Top cover of a crawling toy beetle, 100,000 a year. It gives the bug its armoured look and face, and must survive 0.85 m falls. Datum: floor, body centre; x left, y tailward, z up; mm.

- Sits on a 1.2 thick frame wall. Half outline (x,y): 12.4,-21.5; 13.5,-18; 15.6,-13.3; 15.6,-12.1; 13,-6.3; 13.2,-3.9; 13.6,3; 14.5,7.6; 14.3,14; 12.9,19.6; 10.4,22.8; 5.3,25.8; 2,26.4.
- Wall top (y,z): -21.8,19.4; -20.3,20.6; -12.8,22.3; -6.3,23.9; -3.9,22.7; 5.2,22.7; 5.8,22.3; 7.6,22.2; 15,22; 19.6,22.3; 22.4,23; 24.6,21.2; 28,20.4.
- One 1.4 screw at y 4.4, into a post ending at z 27.7.
- Charging socket 4.25 × 3.2 at (7.7,-1.4), top z 28.4.
- Lens at y 19.2: head 3.6, stem 2.8, shoulder z 28. Receiver below, to z 25.8.
- Switch cap 3 × 2.4, 4.3 long, mid-travel centre (-7.8,23.2,22.7), pointing 30° right of tailward, sliding 1.5.
- Board top z 24.2. Half outline (x,y): 7,-10.2; 10.6,-5.8; 10.6,12.5; 10.2,17.5; 8.6,20; 4.6,22.4.
- Behind the face, the frame's front at y -21.7. Below it, the belly cover's chin, top z 10.9. A mouth wedge rises from the chin, half width 3.1 at its foot and 1.8 at its top, z 13.2, and reaches forward to y -24.05.

The cover needs sharp detail, paint and toughness, so it is moulded in ABS. It parts along the rim. The eyes, brows and mouth look forward, so a slide forms the face.

The flanks are 1.4 mm thick at the rim. The back is about 2 mm, because a basin 0.9 mm deep is sunk round the abdomen and must leave about 1.1 mm. The two scoops behind the screw follow the abdomen, 0.65 mm down. That alone would leave only about 0.2 mm at their outer front ends, which may not fill and would crack in a fall. So their floor stops at z 28.7, which leaves 1.1 mm over the cavity's roof at z 27.6, and they run out shallow there.

A solid hood over the nose would be about 4 mm thick, and would sink. So it is hollowed from below, which leaves about 2 mm on top and 1.5 mm at the sides. The hollow has the hood's own form, which widens downward and so frees the core.

One screw holds the cover, so four tabs reach 1.2 mm below the rim, inside the frame's wall, and stop it shifting. The foot of each ends 2.5 mm inside the rim's outline, which gives its inner face 1.3° of draft. At 2.7 mm the face would lean as much the wrong way, and undercut the core by almost 0.1 mm. The screw's seat is 1.2 mm thick and lands on the post.

The socket's window has 0.2 mm of room all round and is bevelled on three sides to lead the plug in. The lens hole is stepped, 3.72 and 2.92 mm, so the lens drops in from outside onto a shoulder. The switch's notch is open at the rim, so the cover lifts off past the cap.

The model, in FreeCAD:

```python
"""Shell."""

import math

import FreeCAD as App
import Part
from FreeCAD import Vector

SIDES = (1, -1)  # left, right
WALL = 1.2
DRAFT = 1
PLAY = 0.12  # of the lens in its hole, on the diameter
RIM = [(12.4, -21.5), (13.5, -18), (15.6, -13.3), (15.6, -12.1), (13, -6.3), (13.2, -3.9), (13.6, 3), (14.5, 7.6), (14.3, 14), (12.9, 19.6), (10.4, 22.8), (5.3, 25.8), (2, 26.4)]
RIM_LINE = [(-21.8, 19.4), (-20.3, 20.6), (-12.8, 22.3), (-6.3, 23.9), (-3.9, 22.7), (5.2, 22.7), (5.8, 22.3), (7.6, 22.2), (15, 22), (19.6, 22.3), (22.4, 23), (24.6, 21.2), (28, 20.4)]
SCREW_CLEAR = 1.55
SCREW_HEAD_ROOM = 3
SHELL = 1.4
FLANK = [(-24.2, 11.5, 10.2, 21), *((y, x, *shoulder) for (x, y), shoulder in zip(RIM, (
    (10.8, 22.2), (10.8, 24.2), (10.7, 26.6), (10.7, 27), (10.3, 28.9), (10.5, 28.3), (10.8, 28.1), (11, 28), (11, 27.4), (9.7, 26.2), (7.6, 25), (4, 23), (1.5, 22.5))))]
FOREHEAD = [(-24.3, 22, 0.11), (-21.7, 23.9, 0.17), (-18.4, 26.7, 0.25), (-16, 28.6, 0.31), (-13, 30, 0.32), (-9, 30.9, 0.28), (-5.6, 31.5, 0.24), (-2.6, 29.5, 0.19)]
BACK = [(-5, 30), (1, 29.9), (7, 29.7), (13, 29.2), (18, 28.2), (22, 26.2), (25, 23.4), (27, 20.2)]  # y, height in the middle
BACK_FALL = 4.4  # at 16.5 from the middle
BASIN, BASIN_DEPTH = [(1.2, 8.4), (3.7, 4.2), (7.2, 3.9), (8.9, 6.2), (9.1, 14), (8, 21.5)], 0.9
ABDOMEN = [(5.2, 3, 28, 28.6), (8, 6, 27.5, 29.7), (12, 7.9, 26.9, 29.9), (16, 8.8, 26, 29.4), (20, 9, 24.8, 28.5), (23, 8.4, 22.8, 26.8), (25.9, 5.5, 19.8, 22.4)]
HOOD = [(-25.2, 4.9, 3.3, 22.2), (-23, 4.9, 2.9, 24.9), (-20.5, 4.4, 1.9, 27.4), (-18, 3.6, 0.8, 29.1), (-15, 2.6, 0.4, 30.1), (-12, 2, 0.3, 30.1)]
HOOD_RECESS, HOOD_DEPTH = [(2.7, -25.6), (2.3, -23), (1.5, -20.6), (0.8, -19)], 0.8
HOOD_HOLLOW = (0, 1, -2.2)  # from the hood's outside to its hollow; square to the surface, leaves about 2 mm on top and 1.5 at the sides
KEEL, KEEL_WIDTH = [(-24, 13.6), (-25.3, 13.6), (-26.3, 15.3), (-27.2, 21.6), (-24, 25), (-21, 27.6), (-18.4, 28.7), (-18.4, 26.5), (-24, 21)], 1.2
NOSE = [(3.2, -24.5), (2.9, -25), (0.3, -25.9)]
MASK = [(2, 13.4), (3.3, 11), (9.3, 11), (12.2, 13.6), (12.6, 17.3), (12.2, 19.3), (10.6, 21.2), (7, 21.8)]
MASK_Y, MASK_POCKET = (-24.6, -23.7, RIM_LINE[0][0]), 9.7
EYE_X, EYE_Z = 7.1, 16.1
EYE = [(2.75, 0.5), (2.95, 0.5), (3.05, 0.95), (3.45, 0.95), (3.6, 0.4), (4.15, 0.35), (4.35, -0.2)]  # radius, height over the face
EYE_CROWN, BEAD, BEAD_WIDTH = 1.15, 0.35, 0.7
BROW, LIP = [(3, 21.1), (7.6, 21.1), (9.8, 20.4), (10.9, 19.1)], [(1.8, 14.6), (3.3, 12.1), (4.2, 12)]  # beads on the face (x, z)
GROOVE, CHEVRON_Y, SEGMENT_Y = 0.35, (-10.3, -8.7, -7.1), (13, 15.8, 21.6)
VENT_X, VENT_Y, VENT = 5.5, -11.8, (5.4, 1)
SCOOP_R, SCOOP_ANGLES, SCOOP_WIDTH, SCOOP, SCOOP_FLOOR = 4.3, (42, 68), 1.7, 0.65, 28.7  # two, round the back of the top screw; the floor keeps 1.1 over the cavity
FACETS = ([(-5.8, 10.5, 29, 50, 2.5), (4.6, 11.65, 25.9, 50, 3), (6.6, 11.2, 28.1, 50, 2.5)], [(16.2, 10.6, 27.1, 38, 1.7), (19.6, 11, 24.8, 38, 2.2), (22.6, 10.4, 23.6, 38, 2)])
WING_SEAM = [(8.6, 5.6), (15, 7.7), (15, 8.1), (8.6, 6)]
TOP_SCREW_Y, TOP_SEAT, POST_TOP = 4.4, 28.9, 27.7
TAB_Y = (0, 12.5)
LENS_Y, LENS_R, LENS_STEM_R, LENS_Z = 19.2, 1.8, 1.4, (25.8, 28, 29.4)
BOARD = [(7, -10.2), (10.6, -5.8), (10.6, 12.5), (10.2, 17.5), (8.6, 20), (4.6, 22.4)]
BOARD_Z = 23.4
BOARD_T = 0.8
BOARD_TOP = BOARD_Z + BOARD_T
SOCKET = (4.25, 3.2, 4.2)
SOCKET_AT = (7.7, -1.4)
SWITCH = (6.7, 2.6, 1.4)
SWITCH_ANGLE = 30
SWITCH_AT = (4.8, 19.85)
SWITCH_TRAVEL = 1.5
CAP = (3, 4.3, 2.4)
CAP_FROM = 2


def polar(r, angle, centre=(0, 0)):
    return centre[0] + r * math.cos(math.radians(angle)), centre[1] + r * math.sin(math.radians(angle))


def bearing(a, b):
    return math.degrees(math.atan2(b[1] - a[1], b[0] - a[0]))


def along(line, at):
    """The second value of a polyline where its first is `at`."""
    (a, u), (b, v) = next((pair for pair in zip(line, line[1:]) if at <= pair[1][0]), line[-2:])
    return u + (v - u) * (at - a) / (b - a)


def whole(half):
    """A symmetric outline from its left half."""
    return [*half, *((-x, y) for x, y in reversed(half))]


def inset(points, by):
    """A counter-clockwise outline with each side moved inward."""
    moved = []
    for a, b, c in zip([points[-1], *points], points, [*points[1:], points[0]]):
        into, out = bearing(a, b), bearing(b, c)
        half = ((out - into + 180) % 360 - 180) / 2
        moved.append(polar(by / math.cos(math.radians(half)), into + half + 90, b))
    return moved


def level(z, corners):
    """Points (x, y) at the height z."""
    return [Vector(x, y, z) for x, y in corners]


def station(y, corners):
    """Points (x, z) across the part at y."""
    return [Vector(x, y, z) for x, z in corners]


def upright(x, corners):
    """Points (y, z) lengthwise at x."""
    return [Vector(x, y, z) for y, z in corners]


def outline(parts, closed=True):
    """A wire through points and arcs, with straight lines between them."""
    ends = [(p, p) if isinstance(p, Vector) else (p.StartPoint, p.EndPoint) for p in parts]
    edges = []
    for i, part in enumerate(parts):
        if not isinstance(part, Vector):
            edges.append(part.toShape())
        if i == len(parts) - 1 and not closed:
            break
        a, b = ends[i][1], ends[(i + 1) % len(parts)][0]
        if a.distanceToPoint(b) > 1e-6:
            edges.append(Part.LineSegment(a, b).toShape())
    return Part.Wire(edges)


def rounded(a, b, c, r):
    """The arc of radius r in the corner b, between a and c."""
    u, v = (a - b).normalize(), (c - b).normalize()
    half = u.getAngle(v) / 2
    reach = r / math.tan(half)
    return Part.Arc(b + u * reach, b + (u + v).normalize() * (r / math.sin(half) - r), b + v * reach)


def lofted(sections, ruled=True):
    """A solid through sections of points and arcs."""
    return Part.makeLoft([outline(section) for section in sections], True, ruled, False, 8)


def stacked(half, *levels):
    """A solid through one symmetric outline at several (height, inset)."""
    return lofted([level(z, inset(whole(half), by)) for z, by in levels])


def slab(corners, way):
    return Part.Face(outline(corners)).extrude(way)


def rib(x, y, z, draft=DRAFT):
    """A block between pairs of x, y and z, which narrows from the first z to the second."""
    (x0, x1), (y0, y1) = sorted(x), sorted(y)
    if not draft:
        return Part.makeBox(x1 - x0, y1 - y0, abs(z[1] - z[0]), Vector(x0, y0, min(z)))
    corners = [(x0, y0), (x1, y0), (x1, y1), (x0, y1)]
    return lofted([level(z[0], corners), level(z[1], inset(corners, abs(z[1] - z[0]) * math.tan(math.radians(draft))))])


def post(place, r, z, draft=DRAFT):
    """A round post, or core pin, of radius r at the second z; it thickens toward the first."""
    height = abs(z[1] - z[0])
    base = Vector(*place, min(z))
    if not draft:
        return Part.makeCylinder(r, height, base)
    radii = (r + height * math.tan(math.radians(draft)), r)[::1 if z[1] > z[0] else -1]
    return Part.makeCone(*radii, height, base)


def under_rim():
    return slab(upright(-20, [*RIM_LINE, (RIM_LINE[-1][0], 5), (RIM_LINE[0][0], 5)]), Vector(40, 0, 0))


def flanks(wall=0):
    sections = []
    for y, rim, x, z in FLANK[bool(wall):]:
        foot = along(RIM_LINE, max(y, RIM_LINE[0][0])) + 0.5
        over = (x + (x - rim) * 0.3, z + (z - foot) * 0.3)
        thin = min(wall, rim / 3)
        half = [(rim - thin + 0.05, 17 - wall), (rim - thin, foot - thin / 3), (over[0] - thin * 0.8, over[1] - thin * 0.7), (over[0] * 0.8 - thin * 0.6, 34)]
        y = max(y - 0.3, MASK_Y[2]) if wall and y < -21 else y - wall * max(0, min(1, (y - 18) / 8))
        sections.append(station(y, whole(half)))
    return lofted(sections)


def forehead(wall=0):
    def gable(y, z, slope):
        top = z - wall * (1.3 if y < -15 else 1.1)
        a, b, c, d, e = station(y, [(17, 10), (17, top - 17 * slope), (0, top), (-17, top - 17 * slope), (-17, 10)])
        return [a, b, rounded(b, c, d, 4), d, e]

    front = lofted([gable(*row) for row in FOREHEAD[:-1]], ruled=False)
    return front.fuse(lofted([gable(*row) for row in FOREHEAD[-2:]]))


def arched(rows):
    """A smooth solid through arches (y, half width, height at the sides, height in the middle)."""
    sections = []
    for y, half, side, top in rows:
        arch = Part.Arc(*station(y, [(half, side), (0, top), (-half, side)]))
        sections.append([arch, *station(y, [(-half - 0.3, 10), (half + 0.3, 10)])])
    return lofted(sections, ruled=False)


def back(down=0, short=0):
    """The back, lowered by `down`, its tail drawn in by `short`."""
    return arched([(y - short * max(0, y - 13) / 14, 16.5, z - BACK_FALL - down, z - down) for y, z in BACK])


def hood(down=0):
    return lofted([station(y, whole([(foot + 0.1, z - 5.5 - down), (foot, z - 3.2 - down), (top, z - down)])) for y, foot, top, z in HOOD], ruled=False)


def facet(rows, side):
    """What a facet takes off the shoulder."""
    sections = []
    for y, x, z, slope, inward in rows:
        (x0, z0), (x1, z1) = ((x + run, z - run * math.tan(math.radians(slope))) for run in (-inward, 3.5))
        sections.append(station(y, [(side * x0, z0), (side * x1, z1), (side * x1, 34), (side * (x0 - 0.5), 34)]))
    return lofted(sections)


def carapace():
    """The shell's outer form, without the face."""
    basin = stacked(BASIN, (24, 0.5), (31, -0.3)).cut(back(BASIN_DEPTH))
    solid = back().cut(basin)
    solid = solid.fuse(arched(ABDOMEN))
    solid = solid.fuse(forehead())
    solid = solid.common(flanks())
    for rows in FACETS:
        for s in SIDES:
            solid = solid.cut(facet(rows, s))
    return solid


def shell_room():
    solid = back(SHELL * 1.45, SHELL / 2).fuse(forehead(SHELL))
    solid = solid.common(flanks(SHELL))
    solid = solid.fuse(rib((SHELL - MASK_POCKET, MASK_POCKET - SHELL), (MASK_Y[0] + SHELL * 0.9, -20), (9, 22 - SHELL)))
    # Room over the board's tail and over the receiver
    solid = solid.fuse(stacked(BOARD[2:], (BOARD_Z - 2, -0.4), (BOARD_TOP + 0.3, -0.25)))
    return solid.fuse(rib((-2.7, 2.7), (LENS_Y - 5, LENS_Y + 2.4), (BOARD_Z, LENS_Z[0]), 3))


def face():
    solid = lofted([station(y, inset(whole(MASK), by)) for y, by in zip(MASK_Y, (0.6, 0.08, 0))])
    rise = EYE_CROWN - EYE[0][1]
    r = (EYE[0][0] ** 2 + rise ** 2) / (2 * rise)
    turn = math.asin(EYE[0][0] / r) / 2
    crown = [(0, EYE_CROWN), (r * math.sin(turn), EYE_CROWN - r + r * math.cos(turn)), EYE[0]]
    for s in SIDES:
        def profile(points):
            return [Vector(s * EYE_X + x, MASK_Y[0] - h, EYE_Z) for x, h in points]

        eye = Part.Face(outline([Part.Arc(*profile(crown)), *profile([*EYE[1:], (0, EYE[-1][1])])]))
        solid = solid.fuse(eye.revolve(Vector(s * EYE_X, MASK_Y[0], EYE_Z), Vector(0, 1, 0), 360))
    for line, depth in ((BROW, 0.5), (whole(BROW)[len(BROW):], 0.5), (whole(LIP[::-1]), 0.85)):
        radius = 0.8 if line[0][1] < EYE_Z else 4
        points = station(MASK_Y[0] + depth, line)
        bends = [rounded(a, b, c, radius) for a, b, c in zip(points, points[1:], points[2:])]
        path = outline([points[0], *bends, points[-1]], closed=False)
        bead = Part.Face(path.makeOffset2D(BEAD_WIDTH / 2).Wires[0])
        solid = solid.fuse(bead.extrude(Vector(0, -depth - BEAD, 0)))
    nose = lofted([level(z, whole([(x * k, y + (1 - k) * 0.5) for x, y in reversed(NOSE)] + [(NOSE[0][0] * k, -24)])) for z, k in ((14.6, 0.45), (21.7, 1))])
    return solid.fuse(nose).removeSplitter()


def shell_grooves(form):
    """Grooves in the outer form, all of one depth."""
    outlines = []
    for y in CHEVRON_Y:
        outlines.append(level(21, [(0, y - 0.4), (3.6, y - 0.9), (3.9, y - 0.5), (3.6, y - 0.1), (0, y + 0.4), (-3.6, y - 0.1), (-3.9, y - 0.5), (-3.6, y - 0.9)]))
    for y in SEGMENT_Y:
        outlines.append(level(21, [(0, y), (7.6, y + 0.9), (7.6, y + 1.4), (0, y + 0.5), (-7.6, y + 1.4), (-7.6, y + 0.9)]))
    r, half = VENT[1] / 2, (VENT[0] - VENT[1]) / 2
    for s in SIDES:
        x = s * VENT_X
        outlines.append([
            Part.Arc(*level(21, [(x + r, VENT_Y + half), (x, VENT_Y + half + r), (x - r, VENT_Y + half)])),
            Part.Arc(*level(21, [(x - r, VENT_Y - half), (x, VENT_Y - half - r), (x + r, VENT_Y - half)])),
        ])
    outlines.append(level(21, WING_SEAM))
    outlines.append(level(21, whole(WING_SEAM)[len(WING_SEAM):]))
    floor = form.translated(Vector(0, 0, -GROOVE))
    return [slab(corners, Vector(0, 0, 12)).cut(floor) for corners in outlines]


def scoops():
    floor = arched(ABDOMEN).translated(Vector(0, 0, -SCOOP))
    centre, r = (0, TOP_SCREW_Y), SCOOP_WIDTH / 2
    solids = []
    for start, end in (SCOOP_ANGLES, (180 - SCOOP_ANGLES[1], 180 - SCOOP_ANGLES[0])):
        middle = (start + end) / 2
        first, last = polar(SCOOP_R, start, centre), polar(SCOOP_R, end, centre)
        outer = [polar(SCOOP_R + r, angle, centre) for angle in (start, middle, end)]
        inner = [polar(SCOOP_R - r, angle, centre) for angle in (end, middle, start)]
        arcs = (outer, [outer[-1], polar(r, end + 90, last), inner[0]], inner, [inner[-1], polar(r, start - 90, first), outer[0]])
        solids.append(slab([Part.Arc(*level(SCOOP_FLOOR, arc)) for arc in arcs], Vector(0, 0, 4)).cut(floor))
    return solids


def switch_notch():
    """Room for the switch's cap, cut up into the shell."""
    half = (CAP[0] + SWITCH_TRAVEL) / 2 + 0.3
    notch = rib((-half, half), (CAP_FROM - 0.4, 8), (-4, CAP[2] / 2 + 0.15), 1.5)
    notch = notch.translated(Vector(*SWITCH_AT, BOARD_Z - SWITCH[2] / 2))
    return notch.rotated(Vector(0, 0, 0), Vector(0, 0, 1), SWITCH_ANGLE)


recess = stacked(HOOD_RECESS, (20, 0.15), (30, -0.1))
recess = recess.cut(hood(HOOD_DEPTH))
recess = recess.cut(rib((-5, 5), (-27, -17), (18, 21.75), 0))

form = carapace()
shell = form
for groove in shell_grooves(form):
    shell = shell.cut(groove)
for scoop in scoops():
    shell = shell.cut(scoop)
shell = shell.fuse(face())
shell = shell.fuse(hood().common(rib((-6, 6), (-26, -11), (21.3, 32), 0)))
shell = shell.cut(recess)
shell = shell.fuse(slab(upright(-KEEL_WIDTH / 2, KEEL), Vector(KEEL_WIDTH, 0, 0)))
shell = shell.cut(shell_room())
shell = shell.cut(hood().translated(Vector(*HOOD_HOLLOW)).common(rib((-6, 6), (-23, -12), (20, 30))))
shell = shell.cut(under_rim())
# Tabs that centre it in the upper frame
for s in SIDES:
    for y in TAB_Y:
        x, z = along([(b, a) for a, b in RIM], y), along(RIM_LINE, y)
        corners = [(s * (x - a), z + b) for a, b in ((2.5, -1.2), (1.7, -1.2), (WALL + 0.2, -0.6), (WALL + 0.2, 0.1), (0.8, 0.1), (2.6, 3.2))]
        shell = shell.fuse(slab(station(y - 0.6, corners), Vector(0, 1.2, 0)))
# Seat of the top screw
top = (0, TOP_SCREW_Y)
shell = shell.fuse(post(top, 2.2, (TOP_SEAT, POST_TOP)))
shell = shell.cut(post(top, SCREW_HEAD_ROOM / 2, (32, TOP_SEAT)))
shell = shell.cut(post(top, SCREW_CLEAR / 2, (26, 30), 0))
# Bevelled window of the charging socket
(x, y), (a, b) = SOCKET_AT, (SOCKET[0] / 2 + 0.2, SOCKET[1] / 2 + 0.2)
window = lofted([level(z, [(x - a - k, y - b - k / 3), (x + a, y - b - k / 3), (x + a, y + b + k / 3), (x - a - k, y + b + k / 3)])
                 for z, k in ((25, 0), (28.7, 0), (30.2, 1.5))])
shell = shell.cut(window.removeSplitter())
shell = shell.cut(post((0, LENS_Y), LENS_R + PLAY / 2, (LENS_Z[1], 31), 0))
shell = shell.cut(post((0, LENS_Y), LENS_STEM_R + PLAY / 2, (24, 30), 0))
shell = shell.cut(switch_notch())

result = shell
Part.show(result)
```
